**Mount for a nine-pin D socket on a control panel**

- The panel is 1.5 mm painted steel with a 36 mm round hole. Datum: the centre of that hole.
- Threaded M3 seats are in the panel at 31 mm left and right of the datum. They may be 1 mm or so out of place sideways.
- The socket goes on from the front. Its flange is 31 x 12.5 mm, and its rear shell, 19.3 x 10.7 mm, passes through the mount. Two M3 jack posts hold it at 12.5 mm left and right, with nuts behind.
- The socket's metal shell must stay insulated from the cabinet.
- The mount must cover the round hole. The panel's edge bend starts 40 mm to the right.
- Load: plugging and unplugging by hand, about 50 N.
- Glue mist and damp cloths.
- 200 a year.

The insulation decides the material. A 3 mm phenolic laminate plate holds the socket by its jack posts and the panel by separate screws, so no metal joins the two. The nuts behind sit inside the 36 mm hole, 2.3 mm clear of its edge when the plate is centred.

The body is a 50 mm disc, which laps the hole by 7 mm all round. Two ears, 13 mm wide, reach the panel screws and end 37.5 mm from the centre, short of the bend. The left ear has a round 3.5 mm hole and the right ear a slot 3.5 wide and 7.5 long, so the threaded seats may be out of place sideways.

The round hole keeps the insulation safe. Slots in both ears would let the plate slide 2.25 mm either way, and with both seats 1 mm out the same way it could sit 3.25 mm off centre: a nut would then meet the edge of the panel's hole, 0.9 mm too far out, and join the shell to the cabinet. With the round hole the plate sits 1.25 mm off at most, the nuts stay 1 mm clear, and the right slot still takes up the error of both seats.

The cut-out is 20 x 11.4 mm, 0.35 mm clear of the shell on every side. The jack posts get 3.1 mm holes, drilled in a jig.

I mill the outline, because 200 a year is too few for a mould or punch. The 2 mm radii in the cut-out and where the ears meet the disc suit a small cutter.

The part in OpenSCAD (millimetres):

```openscad
// Socket plate.

$fn = 96;

PENDANT_EARS = 31;
PENDANT_T = 3;
DSUB_CUT = [20, 11.4];
DSUB_SCREWS = 12.5;
DSUB_HOLE = 3.1;
SIDES = [-1, 1];
eps = 0.01;

// Slot along x, sized by the distance between its end centres
module slot(length, width) {
    hull()
        for (side = SIDES)
            translate([side * length / 2, 0])
                circle(d = width);
}

module rounded_rectangle(size, r) {
    offset(r = r)
        square([size[0] - 2 * r, size[1] - 2 * r], center = true);
}

// Round holes through the plate
module pierce(d, points) {
    for (p = points)
        translate([p[0], p[1], -eps])
            cylinder(d = d, h = PENDANT_T + 2 * eps);
}

difference() {
    // Disc and ears, with 2 mm fillets where they meet
    linear_extrude(PENDANT_T)
        offset(r = -2)
            offset(delta = 2) {
                circle(r = 25, $fn = 192);
                slot(2 * PENDANT_EARS, 13);
            }

    translate([0, 0, -eps])
        linear_extrude(PENDANT_T + 2 * eps) {
            rounded_rectangle(DSUB_CUT, 2);
            translate([PENDANT_EARS, 0])
                slot(4, 3.5);
        }

    pierce(DSUB_HOLE, [for (side = SIDES) [side * DSUB_SCREWS, 0]]);
    pierce(3.5, [[-PENDANT_EARS, 0]]);  // round, to keep the jack posts' nuts off the panel
}
```
